A spacer is wanted between a bearing pair and the locknut that clamps it, on a screw turning at up to 4,200 rpm. The outer face of the bearings' inner rings is x = 0.

The shaft is 10 mm h5, with an M10×1 thread from x = 7 to 16. The locknut is 7 mm wide and 19 mm over its corners. A fixed cover with a 15 mm bore surrounds the spacer and ends at x = 7.1; the nut must not touch it. In the cover a rubber lip seal for a 14 mm shaft sits at x = 3.1 to 6.1 and runs on the spacer.

It passes 2,730 N of thrust from nut to rings, besides the clamping force. Dust reaches the seal from outside. Make 3,000 a year.

The length has a narrow window. Below 7.1 mm the locknut would rub on the cover, and above 9 mm the nut would run off the thread. I choose 8 mm, which leaves 0.9 mm at the cover and 1 mm of thread beyond the nut.

The outside is 14 mm for the seal. A lip with dust under it wears a groove in soft steel, so the collar is C45, turned, hardened and then ground all over. Grinding also makes the end faces parallel; if they weren't, the nut would bend the shaft as it clamps.

The bore is 10.04 mm, a close slip fit. Chamfers of 0.5 mm outside help the seal's lip on, and 0.3 mm ones in the bore lead it onto the shaft. That leaves about 44 mm² of end face, or 62 MPa under the thrust alone.

The part in FreeCAD (millimetres):

```python
"""Collar. Spacer between inner rings and locknut; the lip seal runs on it.

Z runs along the shaft toward the locknut, from the inner rings' face: it is the brief's x.
"""

import FreeCAD as App
import Part
from FreeCAD import Vector

EDGE, BORE_EDGE = 0.5, 0.3  # chamfers outside and in the bore
JOURNAL_D, SEAL_LAND_D = 10, 14  # h5 under the bearing pair
SLIP = 0.04  # play on the shaft, on the diameter
COLLAR_L = 8

outer_r = SEAL_LAND_D / 2
bore_r = (JOURNAL_D + SLIP) / 2

# Half section in the XZ plane, chamfers included
profile = Part.makePolygon([
    Vector(bore_r + BORE_EDGE, 0, 0),
    Vector(outer_r - EDGE, 0, 0),
    Vector(outer_r, 0, EDGE),
    Vector(outer_r, 0, COLLAR_L - EDGE),
    Vector(outer_r - EDGE, 0, COLLAR_L),
    Vector(bore_r + BORE_EDGE, 0, COLLAR_L),
    Vector(bore_r, 0, COLLAR_L - BORE_EDGE),
    Vector(bore_r, 0, BORE_EDGE),
    Vector(bore_r + BORE_EDGE, 0, 0),
])
collar = Part.Face(profile).revolve(Vector(0, 0, 0), Vector(0, 0, 1), 360)

result = collar
Part.show(result)
```
